The gripper of a small robot doesn't match the holes of the lift slide that carries it. Design what goes between them.

Heights are from the slide carriage's lower end, sideways positions from its middle line; mm. The carriage is flat and 45 wide, with M4 threads 8 deep at ±17.5, heights 21 and 42. A conduit holder starts at height 73.5.

The gripper's back is 45 wide with its covers, and spans heights 2 to 57.5. It covers the M4 positions. It is held by two M3 screws that come through it from the front at ±10, height 30, and stick out 5 behind. Two 3 mm dowels at ±10, height 42, locate it and must stay behind when it is taken off.

The gripper presses parts home with 50 N, acting 12.5 in front of its back. Fitters swap grippers on site. Output: 200 a year.

The gripper hides the M4 screws, so their heads must lie below the surface. An M4 head is 4 mm high. A 6 mm plate takes a 4.2 mm counterbore and keeps 1.8 mm under the head. The same 6 mm gives the M3 screws their full 5 mm of thread.

The plate is 45 mm wide and 57.5 mm high. It starts flush with the carriage's end and stops level with the gripper's top, well short of the conduit holder.

The dowel holes are 0.02 mm under size, so the pins stay in the plate when the gripper comes off.

The M4 screws hold the 50 N by friction. At a coefficient of 0.15 that takes 83 N of preload each, which the thin floor under the heads bears easily. No dowel fixes the plate to the carriage, so it is aligned once by its edges.

It is milled from 6061 plate in two set-ups.

The part in OpenSCAD (millimetres):

```openscad
// Gripper adapter.
//
// The origin is 2 above the carriage's lower end, on its middle line and 12.5 in front of the gripper's back.
// x points away from the carriage, z up.

$fn = 96;

CLEAR = 4.5;  // ISO 273 clearance hole, M4
SINK = 7.5;  // counterbore, M4
SINK_DEEP = 4.2;
TIGHT_PIN = 0.02;
EPS = 0.01;

function pair(x, y) = [[-x, y], [x, y]];

PROFILE = 45;
TOOL_ROW = 17.5;
TOOL_PITCH = 21;
GRIP_ADAPTER_T = 6;
GRIP_RISE = 2;
GRIP_W = 25;
GRIP_H = 55.5;
GRIP_SCREWS = pair(10, 28);
GRIP_DOWELS = pair(10, 40);
GRIP_ADAPTER_HOLES = [for (k = [1, 2], y = [-TOOL_ROW, TOOL_ROW]) [y, k * TOOL_PITCH - GRIP_RISE]];

// Holes at [y, z] places, sunk from the front face towards the carriage
module bore(places, d, depth) {
    for (p = places)
        translate([-GRIP_W / 2 - depth, p[0], p[1]])
            rotate([0, 90, 0])
                cylinder(d = d, h = depth + EPS);
}

module counterbored(places, through) {
    bore(places, CLEAR, through);
    bore(places, SINK, SINK_DEEP);
}

difference() {
    translate([-GRIP_W / 2 - GRIP_ADAPTER_T, -PROFILE / 2, -GRIP_RISE])
        cube([GRIP_ADAPTER_T, PROFILE, GRIP_H + GRIP_RISE]);
    counterbored(GRIP_ADAPTER_HOLES, GRIP_ADAPTER_T + EPS);
    bore(GRIP_SCREWS, 3, GRIP_ADAPTER_T + EPS);
    bore(GRIP_DOWELS, 3 - TIGHT_PIN, GRIP_ADAPTER_T + EPS);
}
```
